Two thin ASA shells, 1.2 mm thick, meet edge to edge along the sides of an aircraft's nose. Something inside has to join them there and keep the edges level.

Datum: the nose tip, in the plane of the seam.

- Half width inside the shells at the seam: 10.2 mm at 4 mm behind the tip, 19.3 at 12, 32.5 at 30, 44.6 at 55 and 51.9 at 72.
- The upper shell's inside is 12 mm above the seam 13 mm behind the tip, and lower ahead of that.
- The next joining piece begins 72.5 mm behind the tip.
- A bulkhead stands from 66.5 to 69.5 mm. It leaves free what lies within 12.15 mm above and below the seam, and more than 42.1 mm from the centre line.
- Loads: handling, and 0.3 kPa of air pressure.
- -10 to +40 °C, warmer in the sun.
- 50 a year.

The joint needs a lap on both shells, and the lap has to follow a nose that curves in two directions. I print it in nylon as one U-shaped strip. PA12 grows with heat about as much as ASA, so the long glue line isn't sheared in the sun.

The strip is 1 mm thick and laps each shell by 12 mm. It lies 0.15 mm inside them, which is the glue. That keeps it within the bulkhead's notches, so it runs past in one length. It ends 0.15 mm short of the next piece.

In front it starts 4 mm behind the tip, closed by a 1 mm wall that ties the two sides together. Over the first 9 mm or so the upper shell is lower than the lap is high, so the strip closes over the top there and backs the nose as a small cap.

The part in CadQuery (millimetres):

```python
"""Nose liner. The strip behind the shells' seam, round the nose.

x runs to port, y aft and z up from the seam's plane. The nose tip lies at y = -420, so 4 mm behind it is y = -416.
"""

import math
import cadquery as cq

SHELL = 1.2
WALL = 1.0
BOND = 0.15
HULL_ROWS = [(-420, 3, 2, 2, 3, 2), (-417, 11, 6, 8, 13, 8), (-408, 21, 13, 14, 26, 16), (-390, 34, 21, 22, 39, 26), (-365, 46, 32, 27, 49, 33),
             (-330, 60, 48, 33, 58, 40), (-280, 74, 72, 39, 68, 47), (-225, 83, 89, 43, 76, 53), (-135, 92, 96, 44, 87, 58), (-58, 96, 96, 43, 94, 61),
             (0, 97, 93, 42, 96, 62), (115, 98, 87, 40, 98, 62), (230, 95, 81, 38, 93, 57), (288, 90, 76, 37, 88, 53), (360, 78, 65, 34, 79, 45),
             (440, 63, 55, 31, 68, 36), (540, 48, 44, 27, 53, 28), (640, 38, 34, 25, 39, 23), (780, 31, 25, 22, 30, 21), (918, 24, 18, 19, 26, 19)]
NOSE_Y = HULL_ROWS[0][0]
SHELL_END = 630
FRONT_HATCH = [(51.5, -341, 10), (70.5, -279, 440), (80, -190, 760), (79, -57, 8), (44, -12, 20)]
LEDGE_OUT = 5.5
SEAM_LAP = 12
LINER_Y, LONGERON_JOINT = -416, 304  # y at which this strip begins, and at which two other joining pieces meet, far behind it
SPIGOT_L = 16


def block(x0, x1, y0, y1, z0, z1):
    corner = (min(x0, x1), min(y0, y1), min(z0, z1))
    return cq.Workplane("XY", origin=corner).box(abs(x1 - x0), abs(y1 - y0), abs(z1 - z0), centered=False)


def row_at(rows, at):
    """The row at that place, on curves that pass through the given rows and never overshoot them."""
    k = max([0] + [i for i in range(len(rows) - 1) if rows[i][0] <= at])
    rate = lambda i, c: (rows[i + 1][c] - rows[i][c]) / (rows[i + 1][0] - rows[i][0])

    def slope(i, c):
        p, q = rate(max(i - 1, 0), c), rate(min(i, len(rows) - 2), c)
        return 2 * p * q / (p + q) if p * q > 0 else 0

    h = rows[k + 1][0] - rows[k][0]
    t = (at - rows[k][0]) / h
    return [(1 + 2 * t) * (1 - t) ** 2 * rows[k][c] + t * (1 - t) ** 2 * h * slope(k, c) + t * t * (3 - 2 * t) * rows[k + 1][c] + t * t * (t - 1) * h * slope(k + 1, c)
            for c in range(1, len(rows[0]))]


def hull_half(y, side, inset=0.0):
    """Points (x, z) on the port half of the back (side 1) or belly (side -1), from the chine to the centre line, inset under the surface."""
    here, ahead = ((row[0], *(row[1:3] if side > 0 else row[3:])) for row in (row_at(HULL_ROWS, y), row_at(HULL_ROWS, y + 0.5)))
    wide, high, flat = (size - inset * share * math.hypot(1, (later - size) / 0.5) for size, later, share in zip(here, ahead, (1.08, 1, 0.6)))
    flat = min(flat, 0.85 * wide)
    lean = lambda share: (wide + (flat - wide) * share, high * (0.1 + 0.88 * share))
    net = [(wide, -0.1 * high), (wide, 0), lean(0), lean(0.3), lean(0.72), lean(1), (0.62 * flat, high), (0, high), (-0.62 * flat, high)]
    return [((a[0] + 4 * b[0] + c[0]) / 6, side * (a[1] + 4 * b[1] + c[1]) / 6) for a, b, c in zip(net, net[1:], net[2:])]


def stations(y0, y1):
    """Places for the fuselage's sections, closer together toward the nose."""
    places = [y0]
    while places[-1] < y1 or len(places) < 4:
        places.append(places[-1] + min(1 + 0.2 * (places[-1] - NOSE_Y), 20))
    return [y0 + (y - y0) * (y1 - y0) / (places[-1] - y0) for y in places]


def hull_body(y0, y1, inset=0.0):
    """The whole fuselage between two places."""
    rings = []
    for y in stations(y0, y1):
        half = hull_half(y, 1, inset)[::-1] + hull_half(y, -1, inset)[1:]
        points = [cq.Vector(x, y, z) for x, z in half] + [cq.Vector(-x, y, z) for x, z in half[-2::-1]]
        way = cq.Vector(half[1][0], 0, 0)
        edge = cq.Edge.makeSpline(points, tangents=[way, way], parameters=list(range(len(points))), scale=False)
        rings.append(cq.Wire.assembleEdges([edge]))
    return cq.Workplane(obj=cq.Solid.makeLoft(rings))


SEAM_Y = (FRONT_HATCH[0][1] - LEDGE_OUT - 1, FRONT_HATCH[-1][1] + LEDGE_OUT + 1, LONGERON_JOINT, SHELL_END - SPIGOT_L)


def seam_band(y0, y1, grown=0.0):
    return block(-120, 120, y0, y1, -SEAM_LAP - grown, SEAM_LAP + grown)


end, inset = SEAM_Y[0] - BOND, SHELL + BOND
liner = (
    hull_body(LINER_Y, end + 60, inset)
    .cut(hull_body(LINER_Y + WALL, end + 62, inset + WALL))
    .intersect(seam_band(NOSE_Y, end))
)

result = liner
```
